This cover closes the right side of a robot's lower arm over its wiring, against splashes and knocks. The wires stand about 13 mm out of the casting's face from the shoulder to the middle, and about 10 mm near the elbow. In (y, z) from the shoulder axis, the casting's edge follows arcs of radius 64 at (0, 0), 600 at (-520, 150) and 48 at (0, 345), and a hollow of radius 200 about (-209, 175), joined by tangents. M4 threads lie at (-35, 57), (-2, 166), (-29, 300), (65, 57), (72, 166) and (53, 300). Between cover and casting lies a foam gasket, 1.5 mm thick, to be squeezed to 1 mm, with 7.2 mm holes at the screws. The cover must be earthed through the casting although both are painted. Yearly need: 4,000.

At 4,000 a year a die pays for a curved shell of this size, 457 mm long, and A380 fills a 2.5 mm wall. The sides have 3° of draft and everything opens in one direction, so the die needs no slides.

The cover is 20.5 mm high at the shoulder and falls to 15.5 mm at the elbow, following the wires. With the gasket this leaves about 19 and 14 mm of room under the middle of the shell. The edge is rounded over 17 mm, so the arm has no corner to catch on.

Each screw sits in a well with 4 mm of metal under its head, inside a boss joined to the shell. Under each boss a foot stands 1 mm below the rim, passes through the gasket and lands on the casting. The feet set the foam's squeeze. They also earth the cover, but only if they are left bare and the paint is kept off the casting where they land. A flat 36 mm wide on the back edge is where the gate is trimmed.

The part in CadQuery (millimetres):

```python
"""Arm cover right.

The brief's y and z are x and y here: x runs to the arm's back, y from the shoulder axis to the elbow.
z = 0 is the rim's face on the gasket, 1 mm off the casting, and z points away from the arm.
"""

from math import acos, atan2, cos, degrees, pi, radians, sin, tan
import cadquery as cq

LOWER_LENGTH = 345
SHELL, DIE_DRAFT = 2.5, tan(radians(3))  # die-cast covers
GASKET = 1  # thickness of the foam gasket when squeezed, and so the length of the feet
CLEAR = 4.5
HEAD = 7
ARM_LINE = [(0, 0, 64), (-520, 150, 600), (0, LOWER_LENGTH, 48), (-209, 175, -200)]
ARM_COVER = (20.5, 15.5)
ARM_COVER_EDGE = 17
ARM_SCREWS = [(-35, 57), (-2, 166), (-29, 300), (65, 57), (72, 166), (53, 300)]


def contour(circles, inset=0.0):
    """The outline that runs anticlockwise round circles (u, v, radius), like a belt. A negative radius is a hollow."""
    circles = [(cq.Vector(u, v, 0), r - inset) for u, v, r in circles]
    pairs = list(zip(circles, circles[1:] + circles[:1]))
    normals = [atan2((b - a).y, (b - a).x) - acos((r - s) / (b - a).Length) for (a, r), (b, s) in pairs]
    edges = []
    for k, ((a, r), (b, s)) in enumerate(pairs):
        first, last = normals[k - 1], normals[k]
        turn = (last - first) % (2 * pi) if r > 0 else -((first - last) % (2 * pi))
        rays = [cq.Vector(cos(t), sin(t), 0) for t in (first, first + turn / 2, last)]
        edges.append(cq.Edge.makeThreePointArc(*(a + ray * r for ray in rays)))
        edges.append(cq.Edge.makeLine(a + rays[2] * r, b + rays[2] * s))
    return cq.Wire.assembleEdges(edges)


def dome(circles, height, edge, wall=0.0, fall=0.0):
    """A cover on z = 0, rounded over edge; circles give its outline. Its height drops by fall for each mm of y.
    With wall: the room under it."""
    height, edge, sections = height - wall, edge - wall, []
    for t in map(radians, range(0, 81, 10)):
        rise, run = sin(t) / sin(radians(80)), (1 - cos(t)) / (1 - cos(radians(80)))
        inset = wall + (edge - height * DIE_DRAFT) * run + height * DIE_DRAFT * rise
        place = cq.Location((0, 0, height * rise), (-degrees(fall * rise), 0, 0))
        sections.append(contour(circles, inset).moved(place))
    return cq.Workplane(obj=cq.Solid.makeLoft(sections))


def turned(profile, spots):
    """The solids of a profile of (radius, z), turned about the z axis at each spot."""
    solid = cq.Workplane("XZ").polyline(profile).close().revolve(360, (0, 0, 0), (0, 1, 0)).val()
    return cq.Workplane("XY").pushPoints(spots).eachpoint(lambda place: solid.moved(place))


GATE = 2  # height of the flat on the rim where the die's gate is trimmed
GATE_WIDTH = 36
COVER_SEAT = 4  # metal under the screw's head
COVER_FOOT = 7.2  # a bare foot under each screw passes the gasket and lands on the casting: it sets the squeeze and earths the cover

height = ARM_COVER[0]
fall = (ARM_COVER[0] - ARM_COVER[1]) / LOWER_LENGTH
seat, well = COVER_SEAT, HEAD / 2 + 0.5
wide = well + height * DIE_DRAFT

recess = [
    (0, -1),
    (CLEAR / 2, -1),
    (CLEAR / 2, 0),
    (CLEAR / 2 + 0.15, seat),
    (well, seat),
    (wide, seat + height),
    (0, seat + height),
]
boss = [(0, -2), (well + 1.7, -2), (wide + 2, seat + height), (0, seat + height)]
foot = [
    (CLEAR / 2, 0),
    (CLEAR / 2 + 0.1, -GASKET),
    (COVER_FOOT / 2 - 0.1, -GASKET),
    (COVER_FOOT / 2, 0),
]

y, z, r = ARM_LINE[1]
gate = (
    cq.Workplane("XY")
    .box(GATE, GATE_WIDTH, GATE, centered=(False, True, False))
    .translate((y + r - GATE, z, 0))
)

room = dome(ARM_LINE, height, ARM_COVER_EDGE, SHELL, fall).cut(turned(boss, ARM_SCREWS))

result = (
    dome(ARM_LINE, height, ARM_COVER_EDGE, fall=fall)
    .cut(room)
    .cut(turned(recess, ARM_SCREWS))
    .union(turned(foot, ARM_SCREWS).add(gate))
)
```
